Adapter between a robot's tool flange and its gripper. The gripper is to come off without disturbing the adapter.

Datum: flange face z = 0, gripper side positive.
- Flange: ISO 9409-1-31.5-4-M5. Four M5 threads on a 31.5 circle at 45°; outer spigot of 40, standing 6 above its shoulder; a 5 mm dowel at (0, 15.75), 3.5 proud.
- Gripper body: 46 wide (x), 32 deep (y), resting at z = 4. It is split at y = 0, and its halves close on each other. On each side it is hollow from x = 12.5, where its servo begins, to 21.1, to a depth of 10 (y) and up to z = 16.5. Two M4 × 25 screws cross it along y at x = ±17, z = 9, one from each side; each head seats 11.5 from the middle, and the thread is in the far half.
- An electrical plug, 8 across, passes through the centre.
- Load: 5 kg held 126.5 from the flange, in any direction.
- Repeatable position after refitting.

We need 200 a year.

The adapter must centre on the flange, set the gripper's angle and offer it two fixing points. It is milled from 6061 and anodised black.

The plate is 46 × 44 mm and 4 mm thick over the flange. A skirt reaches 5.5 mm down round the 40 mm spigot and centres the part. It stops 0.5 mm short of the flange's shoulder, so the plate seats on the face.

The dowel only sets the angle. Its hole is a slot, 5.02 mm wide and 6 mm long, pointing at the centre; a round hole would fight the skirt over the position. The M5 heads are countersunk, so the gripper sits flat on them.

Two lugs, 8 × 9.9 × 10 mm, stand up into the gripper and take its cross screws. The load's moment, 5 × 9.81 × 0.1265 = 6.2 N m, puts 6.2 / 0.034 = 182 N on each when it acts across the lugs. The other way it tips the gripper about its edge, 16 mm off, with 6.2 / 0.016 / 2 = 194 N on each. Beside the M4 thread the rounded lug keeps 34 mm², so that is under 6 MPa. A 9 mm hole passes the plug.

The lugs have M4 threads, right through, because plain holes don't return the gripper to a repeatable position. Its halves close on each other, so they don't clamp the lugs, which have 0.1 mm of play in the hollow. With 4.5 mm holes, 0.5 mm wider than the screws, it rocks by 0.1 / 10 = 0.01 rad each way, which is 1.2 mm at the load. The gripper's designer is asked to change the two cross screws from M4 × 25 to M4 × 16, which end in the lugs, short of the far half's thread. This must be agreed before the part is made: an M4 × 25 would run through the lug into the far half's thread, which doesn't line up with the lug's, and jam. Each screw then pulls its half against a lug, while the gripper is pressed down on the plate. The two pull opposite ways, so the gripper always turns the same way, by 0.1 / 34 = 0.003 rad, until both lugs bear. At 2 N m each screw clamps with about 2500 N, and at a friction of 0.15 that holds 375 N, against 194 N. Along x the hollow still leaves 0.1 mm each way.

The part in CadQuery (millimetres):

```python
"""Gripper foot. Its skirt centres it on the tool flange's spigot. The flange's dowel only clocks it, in a slot that points at the middle."""

import cadquery as cq

SLIP = 0.02  # the slot is this much wider than the dowel
CLEAR = {2: 2.4, 2.5: 2.9, 3: 3.4, 4: 4.5, 5: 5.5, 6: 6.6, 8: 9, 10: 11}
TOOL_PCD = 31.5
TOOL_SPIGOT = 40
TOOL_PIN = 5
TOOL_PIN_AT = (0, TOOL_PCD / 2)
TOOL_PIN_SLOT = 6
GRIP_W = 46
GRIP_FOOT_T = 4
GRIP_FOOT_DEEP = 44
GRIP_SKIRT = 5.5
GRIP_SCREWS, GRIP_LUG = ((17, 9), (17, 42)), (8, 10, 10)  # x and z of the gripper's screws, of which only the first pair enters the lugs; a lug's width, the depth of its hollow, and its height
PLUG_SHROUD = 8

top = cq.Workplane("XY", origin=(0, 0, GRIP_FOOT_T))

lugs = (
    top.rarray(2 * GRIP_SCREWS[0][0], 1, 2, 1)
    .rect(GRIP_LUG[0], GRIP_LUG[1] - 0.1)
    .extrude(GRIP_LUG[2])
    .edges("|Z")
    .fillet(2.5)
)

part = (
    cq.Workplane("XY", origin=(0, 0, -GRIP_SKIRT))
    .rect(GRIP_W, GRIP_FOOT_DEEP)
    .extrude(GRIP_SKIRT + GRIP_FOOT_T)
    .edges("|Z")
    .fillet(6)
    .cut(cq.Workplane("XY").circle(TOOL_SPIGOT / 2).extrude(-GRIP_SKIRT))
    .union(lugs)
    .cut(
        cq.Workplane("XY")
        .pushPoints([TOOL_PIN_AT])
        .slot2D(TOOL_PIN_SLOT, TOOL_PIN + SLIP, 90)
        .extrude(GRIP_FOOT_T)
    )
    .copyWorkplane(top)
    .hole(PLUG_SHROUD + 1)
    .copyWorkplane(top)
    .polarArray(TOOL_PCD / 2, 45, 360, 4)
    .cskHole(CLEAR[5], 2.24 * 5, 90)  # for ISO 10642 screws
    .copyWorkplane(cq.Workplane("XZ", origin=(0, -GRIP_FOOT_DEEP / 2, GRIP_SCREWS[0][1])))
    .rarray(2 * GRIP_SCREWS[0][0], 1, 2, 1)
    .hole(4)  # M4 threads, drawn at their major diameter: each screw pulls its half of the gripper against a lug
)

result = part
```
